At the top of a moving tower on a liquid handler, the user may want to lead one more fluid tube of up to 1/8 inch (3.2 mm), and this small holder guides it. It mounts on the side of the tower's 10 mm thick cap, which has two M3 threads 12 mm apart at mid-thickness. A cable connector 29 mm across stands on the cap with its centre 23 mm in from that side, and fingers must still get round it. The tube weighs next to nothing, but the tower moves at 600 mm/s all day. The yearly need is 200.

The tube should pass above the cap and away from the connector, so the clip steps outwards. It is one strip of 5052-H32, 2.5 mm thick and 24 mm wide, with two bends of 45°. This alloy folds without cracking at an inner radius equal to its thickness.

The lower leg lies flat on the cap's side and is held by two M3 screws, so it can't turn. The first bend starts only above the screw heads. The strip then moves out by 11 mm and rises to 28 mm above the cap. From 13 mm above the cap upwards, that leaves at least 19 mm between connector and clip for a finger.

The hole for the tube is 4.5 mm wide, 22 mm above the cap, and lets a 3.2 mm tube slide freely.

Blank and bends need no tool of their own. The holes are drilled in a jig, and tumbling and powder coating leave no sharp edge to cut the tube.

The part in FreeCAD (millimetres):

```python
"""Tube clip, drawn where it sits on the tower: x and y run from the tower's axis and z from the bench, so the cap's side is at x = -30 and its top at z = 765."""

import math
import FreeCAD as App
import Part
from FreeCAD import Vector

LEFT = Vector(-1, 0, 0)
CLEAR = {3: 3.4, 4: 4.5, 5: 5.5, 6: 6.6}
STOUT = 2.5
TOWER_HALF = 30
TOWER_Z = (310, 755)
TOWER_CAP_T = 10
CAP_TOP = TOWER_Z[1] + TOWER_CAP_T
CLIP_SCREWS_Y = (-6, 6)


def holes(shape, spots, way, d, depth):
    return shape.cut([Part.makeCylinder(d / 2, depth, p, way) for p in spots])


def round_bends(shape, spots, r):
    """Round the edges along y whose middles are at spots."""
    edges = [e for e in shape.Edges if any(e.CenterOfMass.distanceToPoint(p) < 0.01 for p in spots)]
    return shape.makeFillet(r, edges)


left = -TOWER_HALF

# Section with sharp 45 degree bends, at the back
drop = STOUT * math.tan(math.radians(22.5))
points = [
    Vector(left, 12, TOWER_Z[1] + 0.5),
    Vector(left, 12, CAP_TOP + 2),
    Vector(left - 11, 12, CAP_TOP + 13),
    Vector(left - 11, 12, CAP_TOP + 28),
    Vector(left - 11 - STOUT, 12, CAP_TOP + 28),
    Vector(left - 11 - STOUT, 12, CAP_TOP + 13 - drop),
    Vector(left - STOUT, 12, CAP_TOP + 2 - drop),
    Vector(left - STOUT, 12, TOWER_Z[1] + 0.5),
]
clip = Part.Face(Part.makePolygon(points + points[:1])).extrude(Vector(0, -24, 0))

# Inner and outer radii of the two bends
middle = Vector(0, -12, 0)
clip = round_bends(clip, [points[2] + middle, points[6] + middle], STOUT)
clip = round_bends(clip, [points[1] + middle, points[5] + middle], 2 * STOUT)

clip = holes(clip, [Vector(left, y, CAP_TOP - TOWER_CAP_T / 2) for y in CLIP_SCREWS_Y], LEFT, CLEAR[3], STOUT)
clip = holes(clip, [Vector(left - 11, 0, CAP_TOP + 22)], LEFT, 4.5, STOUT)

result = clip
Part.show(result)
```
